On the sloping front of a laboratory instrument, this piece holds a stick-on membrane keypad, a display and a small key board as one unit. Take x from the housing's left end, v up the slope from its lower edge and h square out of its surface, in mm. The keypad is 176 x 65 x 0.8, centred at (235, 61.5), with its tail leaving at (241.5, 39); its keys need up to 3 N. The display's visible field is 83 x 18.6 at (231, 71), its board has screws on a 108 x 29 pitch about that point, and its frame stands 8.6 above the board's face. The key board has screws at (164,39) and (214,46). The housing wall is 4 thick, with an opening from x 144 to 326 and v 26 to 97, and two 7 mm holes at (130,58) and (398,58) reached from inside. Surfaces are wiped with ethanol. 1,200 are needed yearly.

The keypad needs a flat, stiff seat and the housing's holes are reached from inside, so the bezel is a shallow PC-ABS moulding fixed from behind. It measures 296 x 98 mm and covers both the opening and the screw holes.

The outside is crowned, from 1 mm at the long edges to 6.5 mm in the middle, with a 2.5 mm wall. Under the keypad the floor is flat and 2.5 mm thick, so key presses bear on solid plastic. The recess leaves 0.3 mm round the film. The display window and the tail's slot both lie under the film, which seals them.

Six bosses reach down to h -9 and carry both boards on one level. The display's frame then ends 0.4 mm below the floor. Two other bosses pass through the housing's holes and stop 0.2 mm short of its inner face, so a screw with a large washer clamps the wall and not the boss. All bosses lie along the tool's pull, and their pilot holes are cored.

The model, in CadQuery:

```python
"""Bezel."""

import math
import cadquery as cq

WALL = 4
BEZEL_X, BEZEL_V, BEZEL_RIM, CROWN, BEZEL_WALL = (116, 412), (9, 107), 1, 5.5, 2.5
FILM_X = (147, 323)
FILM_V = (29, 94)
DISPLAY_AT = (231, 71)
DISPLAY_VIEW = (83, 18.6)
DISPLAY_PITCH = (108, 29)
KEY_BOARD_H = -9
KEY_BOARD_SCREWS, TAIL_AT, TAIL_SLOT = [(164, 39), (214, 46)], (241.5, 39), (2.5, 11)
BEZEL_SCREWS, BEZEL_BOSS = [(130, 58), (398, 58)], 6.5


def tan(degrees):
    return math.tan(math.radians(degrees))


def mid(span):
    return (span[0] + span[1]) / 2


def length(span):
    return span[1] - span[0]


def square(pitch, x=0, y=0):
    return [(x + i * pitch / 2, y + j * pitch / 2) for i in (-1, 1) for j in (-1, 1)]


DISPLAY_SCREWS = [(DISPLAY_AT[0] + i * DISPLAY_PITCH[0] / 2, DISPLAY_AT[1] + j * DISPLAY_PITCH[1] / 2) for i, j in square(2)]


def boss(d, z0, z1, points, draft=1):
    """Drafted round bosses or core pins, d across at z0 and growing toward z1."""
    height = abs(z1 - z0)
    cone = cq.Solid.makeCone(
        d / 2, d / 2 + height * tan(draft), height, cq.Vector(0, 0, 0), cq.Vector(0, 0, 1 if z1 > z0 else -1)
    )
    return (
        cq.Workplane("XY", origin=(0, 0, z0))
        .pushPoints(points)
        .eachpoint(lambda loc: cone.moved(loc), useLocalCoordinates=True)
    )


def prism(xs, ys, z, height, taper=0, r=0):
    """A rounded rectangle at z, extruded with draft."""

    def outline(grow):
        sketch = cq.Sketch().rect(length(xs) + 2 * grow, length(ys) + 2 * grow)
        return sketch.vertices().fillet(r + grow) if r else sketch

    top = outline(-height * tan(taper)).moved(cq.Location(cq.Vector(0, 0, height)))
    return (
        cq.Workplane("XY", origin=(mid(xs), mid(ys), z))
        .placeSketch(outline(0), top)
        .loft(ruled=True)
    )


def around(centre, size, grow=0):
    """The spans of a rectangle."""
    return [(c - s / 2 - grow, c + s / 2 + grow) for c, s in zip(centre, size)]


def crown(inset):
    """The crowned body of the bezel."""
    (v0, v1), x0 = BEZEL_V, BEZEL_X[0] + inset
    return (
        cq.Workplane("YZ", origin=(x0, 0, 0))
        .moveTo(v0, BEZEL_RIM - inset)
        .threePointArc((mid(BEZEL_V), BEZEL_RIM + CROWN - inset), (v1, BEZEL_RIM - inset))
        .lineTo(v1, -4)
        .lineTo(v0, -4)
        .close()
        .extrude(length(BEZEL_X) - 2 * inset)
        .intersect(prism((x0, BEZEL_X[1] - inset), (v0 + 5 * inset, v1 - 5 * inset), 0, 10, 3, 2))
    )


def bezel_hollow():
    film = around((mid(FILM_X), mid(FILM_V)), (length(FILM_X), length(FILM_V)), BEZEL_WALL)
    return crown(BEZEL_WALL).cut(prism(*film, 0, 10, -3))


def bezel_pins():
    """The pilot holes of its screws."""
    return boss(2.3, 0.5, KEY_BOARD_H, KEY_BOARD_SCREWS + DISPLAY_SCREWS, 0.6).add(
        boss(2.3, 5.2, 0.2 - WALL, BEZEL_SCREWS, 0.6)
    )


result = (
    crown(0)
    .cut(bezel_hollow())
    .cut(prism(*around((mid(FILM_X), mid(FILM_V)), (length(FILM_X), length(FILM_V)), 0.3), BEZEL_WALL, 6, -15, 1.5))
)
for spans in (around(DISPLAY_AT, DISPLAY_VIEW, 1), around(TAIL_AT, TAIL_SLOT)):  # both sealed by the keypad
    result = result.cut(prism(*spans, 0, 4, -1, 1))
result = (
    result.union(boss(5.8, KEY_BOARD_H, 0, KEY_BOARD_SCREWS + DISPLAY_SCREWS))
    .union(boss(BEZEL_BOSS - 0.3, 0.2 - WALL, CROWN - 1, BEZEL_SCREWS))
    .cut(bezel_pins())
)
```
